The top of a placement head's motor housing is open. This piece closes it and holds a vacuum distributor still while the turret spins round it. Datum: turret axis and the housing's top face, z up, y to the rear.
- Housing: 68 mm bore; M3 threads at x ±30, y ±30; a 3 mm dowel at x 0, y +38.
- Side plates stand at x ±42, and the housing ends at y ±42.
- The spinning shaft ends at z -5.
- Two steel air tubes rise through the piece: 6 mm at y +2.8 and 4 mm at y -3.8. They carry the distributor, about 60 g, whose top is 175 mm below the datum face. It may neither turn nor drop.
- An air union sits on the tubes from z +11.
- Dust must stay out of the motor.
- 300 a year.

The distributor's port has to face the working nozzle, so this lid is also a locating piece. A pilot of 67.96 mm, 3 mm deep, centres it in the housing bore and stops 2 mm above the shaft. The dowel fixes its angle, and four M3 screws hold it down.

It's milled from 6061 plate. The lid is 4 mm thick, and 83 mm wide so that it drops between the side plates with 0.5 mm on each side.

Four millimetres would be a short grip for the tubes. A 22 mm boss rises to z +10, which with the pilot gives 13 mm of bonded length and still leaves 1 mm below the union. The tube holes are 6.05 and 4.05 mm, with 1.55 mm of metal between them. Two tubes side by side stop the distributor from turning without any key.

The part in CadQuery (millimetres):

```python
"""Head cap. Shuts the motor's room, and holds the distributor still by its two tubes.

z is counted from the floor here: the housing's top face, the brief's datum, lies at z 1143.
"""

import cadquery as cq

CLEAR = {3: 3.4, 4: 4.5, 5: 5.5, 6: 6.6, 8: 9, 12: 13.5}
HOLD_TUBE = (6, 2.8)
PLACE_TUBE = (4, -3.8)
DECK = (1044, 1143)
DECK_HALF = 42
STATOR_D = 68
CAP_T = 4
CAP_PILOT = 3
CAP_BOSS = (22, 1153)
CAP_SCREWS = (3, 30)  # size, half spacing
CAP_DOWEL = (3, 38)  # size, y

# Plate, with the pilot below and the boss above
cap = (
    cq.Workplane("XY", origin=(0, 0, DECK[1]))
    .box(2 * DECK_HALF - 1, 2 * DECK_HALF, CAP_T, centered=(True, True, False))
    .edges("|Z")
    .fillet(12)
    .faces("<Z")
    .workplane(origin=(0, 0, 0))
    .circle((STATOR_D - 0.04) / 2)
    .extrude(CAP_PILOT)
    .faces(">Z")
    .workplane(origin=(0, 0, 0))
    .circle(CAP_BOSS[0] / 2)
    .extrude(CAP_BOSS[1] - DECK[1] - CAP_T)
)

# Tubes
for tube, y in (HOLD_TUBE, PLACE_TUBE):
    cap = cap.faces(">Z").workplane(origin=(0, 0, 0)).pushPoints([(0, y)]).hole(tube + 0.05)

# Screws and dowel
cap = (
    cap.faces(">Z")
    .workplane(origin=(0, 0, 0))
    .rarray(2 * CAP_SCREWS[1], 2 * CAP_SCREWS[1], 2, 2)
    .hole(CLEAR[CAP_SCREWS[0]])
    .faces(">Z")
    .workplane(origin=(0, 0, 0))
    .pushPoints([(0, CAP_DOWEL[1])])
    .hole(CAP_DOWEL[0])
)

result = cap
```
